The service doors of an outdoor equipment body are flat aluminium sheets, 480 × 580 × 2 mm. Each closes an opening of 440 × 540 mm against a hollow rubber seal. One latch and two hinges hold it, and between them the bare sheet would bow and leak. Design what keeps it flat.

Positions are from the door's middle, on its inner face.
- Seal: 10 mm wide, inner edge 225 mm to the sides and 275 mm up and down. It pushes with 40 N a metre.
- Latch: 192 mm towards the free edge; keep a 15 mm radius round it clear.
- Switch magnet: 36 × 13 mm, centred 192 mm towards the free edge and 260 mm up.
- The part must swing in through the opening, and may reach 40 mm inward.
- No fastener may show outside or pierce the skin.
- 80 a year.

Stiffness needs depth, and there are 40 mm of it behind the door. I use a ring of 2 mm sheet, 340 × 510 mm, with all four edges folded 30 mm inward. Each side becomes an angle of about 30 × 30 × 2 mm with a second moment near 10,000 mm⁴. Half the width of the bare door has 240 × 2³ / 12 = 160.

The width of 340 mm puts the edge 170 mm from the middle, 7 mm short of the latch's clear zone and 4 mm from the switch magnet. The height of 510 mm leaves 15 mm to the opening at top and bottom.

The middle is cut out to 280 × 450 mm, with 20 mm corner radii, because metal there adds weight and little stiffness. A 30 mm band is left. The folds' outer radius takes 4 mm of it, and the other 26 mm lie flat and are the gluing face, so the skin stays unpierced. Small notches at the corners let the four flanges fold without meeting, and no corner needs welding. Laser and brake make it without tooling, in aluminium like the door.

CAD program (CadQuery, mm):

```python
"""Door frame."""

import cadquery as cq

SKIN = 2  # the frame's sheet, as thick as the door's
DOOR_FRAME, DOOR_FRAME_W = (340, 510, 30), 30  # it keeps the door flat against its gasket


def rounded(w, h, depth, radius, edges):
    """A block standing on z = 0, with the chosen edges rounded."""
    return cq.Workplane("XY").box(w, h, depth, centered=(True, True, False)).edges(edges).fillet(radius)


def bent(width, length, depth, t):
    """A channel of folded sheet along y, open at the top; the inner radius is t."""
    inside = rounded(width - 2 * t, length, depth, t, "|Y and <Z").translate((0, 0, t))
    return rounded(width, length, depth, 2 * t, "|Y and <Z").cut(inside)


wide, high, deep = DOOR_FRAME
notch = 4 * SKIN
sides = bent(wide, high - 2 * notch, deep, SKIN)
ends = bent(high, wide - 2 * notch, deep, SKIN).rotate((0, 0, 0), (0, 0, 1), 90)
window = rounded(wide - 2 * DOOR_FRAME_W, high - 2 * DOOR_FRAME_W, SKIN, 20, "|Z")

result = sides.union(ends).cut(window)
```
